Please design the overload link between a driven hub and the ball rotor that surrounds it. It must carry 0.09 N m without slipping and let go at about 0.15 N m, so that a jammed ball is neither crushed nor damages the gears. It then slips until somebody clears the jam, and must drive again by itself.

Heights count from the hub's shoulder. Below it the hub is a brass hexagon, 10 mm across flats and 10 mm long; above it stands a 5 mm nose. The rotor's cavity has a radius of 13.7 mm and a ceiling at +1.6 mm. Six ribs with 45° flanks run down its wall, with crests at radius 12.3 mm; their lower ends slope back to the wall at 45°, to find their way past the clutch. The rotor is lowered over the clutch at assembly. Nothing may hang lower than −10 mm.

The hub turns clockwise seen from above, at up to 12 rpm. Dry, no grease near the balls. We build 30,000 a year.

Slipping dry, again and again, asks for a springy plastic with low friction, so this is one acetal moulding with its springs included.

Three curved arms, 1.7 mm thick and 7.5 mm high, end in noses at radius 13.3 mm. They overlap the ribs by 1 mm. Between ribs the noses stand 0.4 mm off the cavity's wall, so the arms rest unloaded and don't lose their force by creep. On a click an arm about 15 mm long bends by 1 mm: the strain is 1.5 x 1.7 x 1 / 15² = 1.1 %.

The arms trail behind their roots in the direction of drive, so the drag on a nose helps to bend it inward instead of jamming it outward. With three arms on six ribs, all noses click together and the push stays centred. I estimate slip at 0.15 N m; it has to be measured.

The hexagon socket is 10.35 mm at its mouth, narrows with draft, and has a cone to find the hub. A 1.2 mm web rests on the shoulder.

CAD program (build123d, mm):

```python
"""Slip clutch; z counts from its lower end, 8.3 mm below the hub's shoulder. Three trailing spring arms drive the rotor's ribs, and click past them at 0.15 N m; each click lets the rotor spring back off the ball that jams."""

from math import radians, tan
from build123d import *

CORE_DRAFT = 0.6  # degrees, on the core, the arms and the socket
DRIVE_AF = 10
DRIVE_NOSE_D = 5
CLUTCH_R = 13.3
CLUTCH_CORE_R = 7.5
CLUTCH_H = 9.5
CLUTCH_TOP = 1.2
ARMS, ARM_R, ARM_T, ARM_H = 3, 11.8, 1.7, 7.5
ARM_START = -9
ARM_ROOT = 14
ARM_NOSE = 92
ARM_END = 103
ON_BASE = (Align.CENTER, Align.CENTER, Align.MIN)


def boss(d, height, draft=CORE_DRAFT, mode=Mode.ADD):
    """A round boss or hole that narrows from its base; a negative draft widens it."""
    return Cone(d / 2, d / 2 - height * tan(radians(draft)), height, align=ON_BASE, mode=mode)


def hexagon(across):
    """A hexagon of this width across its flats, one of which faces y."""
    with BuildSketch() as section:
        RegularPolygon(across / 2, 6, major_radius=False)
    return section.sketch


def tooth(r, height):
    """A tooth of the clutch with 45 degree flanks and its land at the radius r; it points outward, or inward if its height is negative."""
    with BuildSketch() as section:
        Polygon((r, -0.2), (r, 0.2), (r - height, 0.2 + abs(height)), (r - height, -0.2 - abs(height)), align=None)
    return section.sketch


def clutch_arm(inset):
    """The plan of a spoke, and of the curved spring on it that ends in a nose."""
    slit, middle = ARM_R - ARM_T - CLUTCH_CORE_R, (ARM_START + ARM_END) / 2
    with BuildSketch() as arm:
        Circle(ARM_R - inset)
        with Locations(Vector(2 * inset, 0).rotate(Axis.Z, middle)):
            Polygon((0, 0), *[Vector(2 * ARM_R, 0).rotate(Axis.Z, angle) for angle in (ARM_START, middle, ARM_END)], align=None, mode=Mode.INTERSECT)
        SlotArc(Edge.make_circle(CLUTCH_CORE_R + slit / 2, start_angle=ARM_ROOT, end_angle=ARM_END + ARM_ROOT), slit + 2 * inset, mode=Mode.SUBTRACT)
        add(tooth(CLUTCH_R - 1.5 * inset, CLUTCH_R - ARM_R + 0.3), rotation=ARM_NOSE)
        Circle(CLUTCH_CORE_R - 1, mode=Mode.SUBTRACT)
    return arm.sketch


with BuildPart() as arm:
    loft([clutch_arm(0), Pos(0, 0, ARM_H) * clutch_arm(ARM_H * tan(radians(CORE_DRAFT)))], ruled=True)
with BuildPart() as clutch:
    boss(2 * CLUTCH_CORE_R + 0.1, CLUTCH_H)
    with PolarLocations(0, ARMS):
        add(arm.part)
    extrude(hexagon(DRIVE_AF + 0.35), amount=CLUTCH_H - CLUTCH_TOP, taper=CORE_DRAFT, mode=Mode.SUBTRACT)
    Cone(DRIVE_AF / 2 + 0.7, DRIVE_AF / 2, 0.7, align=ON_BASE, mode=Mode.SUBTRACT)
    Cylinder(DRIVE_NOSE_D / 2 + 0.2, CLUTCH_H, align=ON_BASE, mode=Mode.SUBTRACT)

result = clutch.part
```
